The last wheel of a toy motor's gearbox has to bring its torque out through the housing to a push-on gear.

Datum: the wheel's back face, z toward the outside.
- Driven by an 11-tooth pinion, module 0.4, 20 degrees, shift +0.3, 7.6 mm away; its teeth cover z = -0.6 to 3.5. Reduction 2.45. Tooth load 11 N at stall.
- Acetal bush from z = 3.65 to 11.6, bored 5.46 mm at its outer end and widening 0.6 degrees a side inward. Running play 0.16 mm.
- The housing's face is at z = 11.6.
- Behind the wheel stands a fixed thrust wall, its face at z = -0.1, about 3.2 to 4.5 mm from the axis and nearly half way round. It takes the push when the outside gear goes on.
- The outside gear has a hub 7.8 mm long from z = 12.2, with a hole for a 4.8 mm cross with 1.8 mm arms. Children push it on and pull it off.
- Torque 0.054 N m, 350 rpm, no lubrication. 200,000 a year.

Wheel, journal and cross end are one moulding, so nothing can slip between them. PA6 gives tough teeth and runs on the acetal bush as an unlike pair.

The wheel has 27 teeth and is 3.2 mm wide. With 11 N on it the teeth see about 11 / (3.2 x 0.4 x 0.3) = 29 MPa; half that width would double it to 57 MPa, too much for moist nylon.

The journal is 5.3 mm across at the bush's outer end and follows its taper, so the play is even along it. It ends in a shoulder at z = 12.2, where the outside gear stops before it can rub on the housing. Even with the wheel pushed back against its thrust wall, over 0.4 mm stays between them. The cross carries 0.054 N m at roughly 6 MPa of shear, and its tip has a lead-in.

A blind bore, 2.4 mm wide and 10.7 mm deep, keeps the journal's wall near 1.6 mm, so it cools evenly and stays round.

CAD program (FreeCAD, mm):

```python
"""Output shaft."""

import math
import FreeCAD as App
import Part
from FreeCAD import Vector

PITCH = 8.0
GAP = 0.1  # taken off each end of the 8 mm pitch
DRAFT = 0.6  # degrees a side on the journal; the cross end has none
LEAN = math.tan(math.radians(DRAFT))
WIDE = PITCH - 2 * GAP  # length of the cross end, as long as the outside gear's hub
AXLE_D = 4.8
AXLE_ARM = 1.8
LEAD_IN = 0.3
PRESSURE_ANGLE = 20
FINE_MODULE = 0.4
WHEEL_TEETH = 27
FINE_SHIFT = 0.3
FINE_BACKLASH = 0.07
LAST_FACE = 3.2
FINE_STEP = 2.2
FINE_X = -0.3
OUTPUT_X = FINE_X + 2 * FINE_STEP
JOURNAL_D = 5.3


def turned(profile):
    """An outline of (radius, z) revolved about z."""
    points = [Vector(r, 0, z) for r, z in profile]
    section = Part.Face(Part.makePolygon(points + points[:1]))
    return section.revolve(Vector(0, 0, 0), Vector(0, 0, 1), 360)


def cross(d, arm, z0, z1):
    along_x = Part.makeBox(d + 1, arm, z1 - z0, Vector(-(d + 1) / 2, -arm / 2, z0))
    along_y = Part.makeBox(arm, d + 1, z1 - z0, Vector(-arm / 2, -(d + 1) / 2, z0))
    return along_x.fuse(along_y).removeSplitter()


def cross_shaft(z0, z1):
    """A cross axle whose end at z1 has a lead-in."""
    r = AXLE_D / 2
    bar = turned([(0, z0), (r, z0), (r, z1 - LEAD_IN), (r - LEAD_IN, z1), (0, z1)])
    # turned so that the seam lies between the arms
    bar = bar.rotated(Vector(0, 0, 0), Vector(0, 0, 1), 45)
    return cross(AXLE_D, AXLE_ARM, z0, z1).common(bar)


def polar(radius, degrees):
    return Vector(radius * math.cos(math.radians(degrees)), radius * math.sin(math.radians(degrees)), 0)


def gear_outline(module, teeth, backlash, shift=0.0):
    """Involute teeth, the first on +x."""
    pitch, angle = module * teeth / 2, math.radians(PRESSURE_ANGLE)
    base, tip, root = pitch * math.cos(angle), pitch + (0.9 + shift) * module, pitch - (1.2 - shift) * module
    involute = lambda a: math.tan(a) - a
    thickness = module * (math.pi / 2 + 2 * shift * math.tan(angle)) - backlash / 2
    half = lambda r: math.degrees(thickness / (2 * pitch) + involute(angle) - involute(math.acos(min(base / r, 1))))
    flank, step = (root, (pitch + base) / 2 + shift * module, tip), 360 / teeth
    edges = []
    for k in range(teeth):
        up, down = ([polar(r, k * step + side * half(r)) for r in flank] for side in (-1, 1))
        edges.append(Part.Arc(*up).toShape())
        edges.append(Part.LineSegment(up[2], down[2]).toShape())
        edges.append(Part.Arc(down[2], down[1], down[0]).toShape())
        edges.append(Part.LineSegment(down[0], polar(root, (k + 1) * step - half(root))).toShape())
    return Part.Face(Part.Wire(edges))


def fine_wheel(face):
    return gear_outline(FINE_MODULE, WHEEL_TEETH, FINE_BACKLASH, -FINE_SHIFT).extrude(Vector(0, 0, face))


def make_output_shaft():
    shoulder = 2 * PITCH + 0.3 - OUTPUT_X
    wheel = fine_wheel(LAST_FACE)
    journal = Part.makeCone(JOURNAL_D / 2 + (shoulder - 0.6) * LEAN, JOURNAL_D / 2 - 0.6 * LEAN, shoulder)
    shaft = wheel.fuse(journal).fuse(cross_shaft(shoulder, shoulder + WIDE))
    bore = Part.makeCone(1.2, 1.2 - shoulder * LEAN, shoulder - 1.5)
    return shaft.cut(bore).removeSplitter()


result = make_output_shaft()
Part.show(result)
```
